A robot's encoder backup board sits on the outside wall of its connector box, and this part protects it. The cell on the board gets changed in service, so the cover comes off with ordinary tools.

Measure from the middle of four M3 threads in the wall, which stand 38 mm apart across and 99 mm up. The board is 58 mm wide and 82 mm tall, centred 14 mm to the right as you face the wall, and lies 5 mm off the wall with an AA cell on it. Its cables come through a bush with a 21 mm lip, centred 26 mm to the left and 13.5 mm down.

The cover also carries a six-position key switch, which picks the brake that a release button frees: off, then joints J1 to J5. It has a 22 mm head and a 16 mm thread with two flats 14 mm apart, reaches 22 mm behind the face, and needs a nut. Users must be able to read its positions, which are 30° apart. Everything inside is fed with 24 V or less. Indoors, dry, 30 a year.

With only low voltage inside and no load but a hand on the key, a plastic shell is enough. At 30 a year I print it in PA12, which needs no tool and forms the flatted switch hole directly.

The shell is 92 × 90 mm with 2 mm walls. That leaves 88 × 86 mm inside, so the board clears the side by 1 mm and the ends by 2 mm. A height of 36 mm leaves 14 mm between the switch's tail and the wall, where its wires can turn away.

The screws sit outside the shell, on 4 mm thick ears with rounded ends, so a driver reaches them straight on. The switch hole is 16.4 mm across and 14.4 mm over its flats. The flats stop the switch turning with the key.

The figures 0 to 5, 4 mm high and 0.5 mm deep, mark the positions and can't rub off like a label. 0 is off, and 1 to 5 free the brakes of J1 to J5. Plain ticks would all be alike, so users couldn't read which one is off or which joint's brake each one frees, and the wrong brake can let the arm drop. The figures are centred 15 mm from the switch's axis, which keeps them 1.7 mm clear of its head. Their strokes are 0.8 mm wide, which prints cleanly.

The part in CadQuery (millimetres):

```python
"""Battery cover."""

import math
import cadquery as cq

CLEARANCE = {3: 3.4, 4: 4.5, 5: 5.5, 6: 6.6, 8: 9, 12: 13.5}


def polar(radius, angle):
    a = math.radians(angle)
    return radius * math.cos(a), radius * math.sin(a)


def corners_of(half_x, half_y, x=0, y=0):
    return [(x + half_x, y + half_y), (x - half_x, y + half_y), (x - half_x, y - half_y), (x + half_x, y - half_y)]


def moved(points, x, y):
    return [(px + x, py + y) for px, py in points]


button_hole = 16.2
hood_size = (92, 90)
hood_h = 36
hood_wall = 2
hood_ear = 9
hood_ear_t = 4
hood_bolts = corners_of(19, 49.5)  # over the four threads in the wall
selector_place = (-27, 20)
selector_flats = 14
selector_angles, figure_r, figure_dot, figure_depth = range(165, 0, -30), 15, 0.8, 0.5  # off, then J1 to J5
# The figures 0 to 5 in square dots, three across and five high, row by row from the top. They need no font
figures = ["111 101 101 101 111", "010 110 010 010 111", "111 001 111 100 111", "111 001 111 001 111", "101 101 111 001 001", "111 100 111 001 111"]


def top(z):
    """A workplane that looks up."""
    return cq.Workplane("XY", origin=(0, 0, z))


def rounded_block(width, depth, height, radius):
    return cq.Workplane("XY").rect(width, depth).extrude(height).edges("|Z").fillet(radius)


def figure_dots(figure, angle):
    """Middles of a figure's dots, at its place round the switch."""
    dots = [((column - 1) * figure_dot, (2 - row) * figure_dot) for row, line in enumerate(figure.split()) for column, dot in enumerate(line) if dot == "1"]
    return moved(moved(dots, *polar(figure_r, angle)), *selector_place)


def selector_section(d):
    """Round, with two flats against turning."""
    return cq.Sketch().circle(d / 2).rect(selector_flats + d - 16, 2 * d, mode="i")


cover = rounded_block(*hood_size, hood_h, 2 * hood_wall).faces(">Z").edges().fillet(hood_wall / 2)

ears = (
    cq.Workplane("XY")
    .pushPoints([(x, 0) for x, _ in hood_bolts[:2]])
    .slot2D(2 * hood_bolts[0][1] + hood_ear, hood_ear, 90)
    .extrude(hood_ear_t)
)
cavity = rounded_block(*[side - 2 * hood_wall for side in hood_size], hood_h - hood_wall, hood_wall)
cover = cover.union(ears).cut(cavity)

selector_hole = (
    cq.Workplane("XY", origin=(*selector_place, hood_h))
    .placeSketch(selector_section(button_hole + 0.2))
    .extrude(-hood_wall)
)
cover = cover.cut(selector_hole)

dots = [dot for figure, angle in zip(figures, selector_angles) for dot in figure_dots(figure, angle)]
figure_sketch = cq.Sketch().push(dots).rect(figure_dot, figure_dot).reset().clean()
cover = cover.cut(top(hood_h).placeSketch(figure_sketch).extrude(-figure_depth))

bolt_holes = top(hood_ear_t).pushPoints(hood_bolts).circle(CLEARANCE[3] / 2).extrude(-hood_ear_t)
cover = cover.cut(bolt_holes)

result = cover
```
